- Lies between a steel block and a brittle ceramic disc in a 340 bar valve. It seals six liquid passages between them and keeps the ceramic evenly supported.
- Datum: the steel block's lapped land, 7 mm across and 0.3 mm high. The ceramic has an equal land on the other side.
- Both neighbours have six 0.5 mm passages at radius 2.5 mm, every 60° from 0°.
- Two 2.5 mm pins at radius 6.2 mm, 30° and 210°, stand 4.2 mm above the datum. They must still enter the ceramic by at least 1 mm.
- The surrounding bore is 20 mm.
- Constant clamping force 2.4 kN, at times 3 kN; no sliding.
- Water, methanol, ethanol and acetonitrile, 4 to 80 °C. Passage volume counts as sample, so keep it small.
- 3,000 a year.

Steel against ceramic would need two perfect faces, and any high spot would load the ceramic in bending. A polymer between them gives way a little and seals both. The stress on the lands, less their six passages, is 2,400 N / 37.3 mm² = 64 MPa. PTFE would flow out at that stress, so the disc is PEEK, which also stands the solvents.

- It is turned from rod, drilled, and lapped on both faces.
- It is 2 mm thick. The pins then enter the ceramic by 1.9 mm, behind its 0.3 mm land, and each passage adds only 0.39 µL.
- The six 0.5 mm holes match the neighbours and leave 0.75 mm of sealing width to the edge of the land.
- Pin holes are 2.55 mm. Their play can shift a passage by no more than 0.03 mm.
- The 18 mm outside leaves 1.5 mm of material beyond the pin holes and clears the bore by 1 mm.

The model, in build123d:

```python
"""Backing disc. z = 0 is its face on the ceramic; the steel land, the datum, is at z = -2."""

from math import cos, radians, sin
from build123d import *

PIN_D = 2.5
FACE_PLAY = 0.05
FACE_D = 18
BACKING_L = 2
FACE_PIN_ANGLES = (30, 210)
FACE_PIN_R = 6.2
PORTS = 6
PORT_R = 2.5
PASSAGE_D = 0.5
DOWN = (Align.CENTER, Align.CENTER, Align.MAX)


def polar(radius, angle):
    return radius * cos(radians(angle)), radius * sin(radians(angle))


def around(radius, angles, z=0):
    return [Pos(*polar(radius, angle), z) for angle in angles]


PORT_ANGLES = [k * 360 / PORTS for k in range(PORTS)]


def face_holes():
    with Locations(around(PORT_R, PORT_ANGLES)):
        Hole(PASSAGE_D / 2)
    with Locations(around(FACE_PIN_R, FACE_PIN_ANGLES)):
        Hole((PIN_D + FACE_PLAY) / 2)


with BuildPart() as disc:
    Cylinder(FACE_D / 2, BACKING_L, align=DOWN)
    face_holes()

result = disc.part
```
